We need 8,000 suspension arms a year for a small tracked robot. Each is a see-saw with a wheel at one end and a spring at the other.

Take the pivot axis as origin, x towards the wheel, y up, with the arm hanging at droop. A steel hub with an 8 mm neck is riveted in at the pivot. The wheel's M5 axle clamps at x 17, and an M3 spring post at x −9.

A fixed round buffer, 8 mm across, must stop the arm at droop and again at bump. It stands at (4.3, 15.8), for a swing of 36 degrees. On the front arms it stands at (4.5, 14.5), for 29 degrees. One arm should serve both.

The wheel's centre is 16.75 mm to the side of the arm and may carry 41 N on a door sill. Arms follow each other in one plane, 36 mm apart. Dust and damp grass are normal.

Eight thousand a year justifies a die, so the arm is a flat blank: holes pierced first, then the outline. It is 1.5 mm 304 stainless, blackened.

The offset wheel twists the arm: 41 N x 16.75 mm = 690 N mm. At the narrowest 11 mm this gives about 91 MPa, against some 120 MPa at which annealed 304 yields in shear.

The eyes have radii of 8 mm at the pivot, 5.5 mm at the axle and 3.5 mm at the post, joined by straight tapers. That makes the arm 35 mm long, which leaves 1 mm to the next one when both lie level.

For the stops I add a finger, 5 mm wide, rising almost square to the arm. Its flank rests on the buffer at droop; at bump the arm's own upper edge meets the same buffer. Both buffer positions lie along the finger's straight flank, so one blank serves all stations. A 2 mm radius eases the finger's root.

The model, in build123d:

```python
"""Arm, seen from its other face: here x runs towards the spring post, so the wheel's axle is at x -17 and the buffer's x changes sign too."""

import math
from build123d import *

M5_CLEAR = 5.2
PILOT_PLAY = 0.1
STEEL = 1.5
WHEEL_LEVER = 17
SPRING_LEVER = 9
WHEEL_EYE, ARM_EYE, SPRING_EYE = 5.5, 8, 3.5  # radii
FINGER_ANGLE, FINGER_W, FINGER_L, FINGER_ROOT = 82, 5, 16, 2  # the finger meets the stop at droop, the arm's upper edge at bump
ARM_HUB_NECK = 8
POST_HOLE = 3.1


def polar(at, length, angle):
    return (at[0] + length * math.cos(math.radians(angle)), at[1] + length * math.sin(math.radians(angle)))


pivot_eye = ARM_EYE
eyes = [(-WHEEL_LEVER, WHEEL_EYE), (SPRING_LEVER, SPRING_EYE)]
finger = FINGER_L
holes = [(-WHEEL_LEVER, M5_CLEAR), (SPRING_LEVER, POST_HOLE)]

with BuildPart() as arm:
    with BuildSketch():
        Circle(pivot_eye)
        for x, r in eyes:
            angle = math.degrees(math.acos((pivot_eye - r) / x))
            corners = [polar((0, 0), pivot_eye, -angle), polar((x, 0), r, -angle), polar((x, 0), r, angle), polar((0, 0), pivot_eye, angle)]
            Polygon(*corners[::1 if x > 0 else -1], align=None)
            with Locations((x, 0)):
                Circle(r)
        with Locations(polar((0, 0), finger / 2, FINGER_ANGLE)):
            SlotCenterToCenter(finger, FINGER_W, rotation=FINGER_ANGLE)
        offset(amount=FINGER_ROOT)  # out and back, which rounds the finger's root
        offset(amount=-FINGER_ROOT)
    extrude(amount=STEEL, dir=(0, 0, 1))
    for x, d in [(0, ARM_HUB_NECK + PILOT_PLAY), *holes]:
        with Locations((x, 0, STEEL)):
            Hole(d / 2)

result = arm.part
```
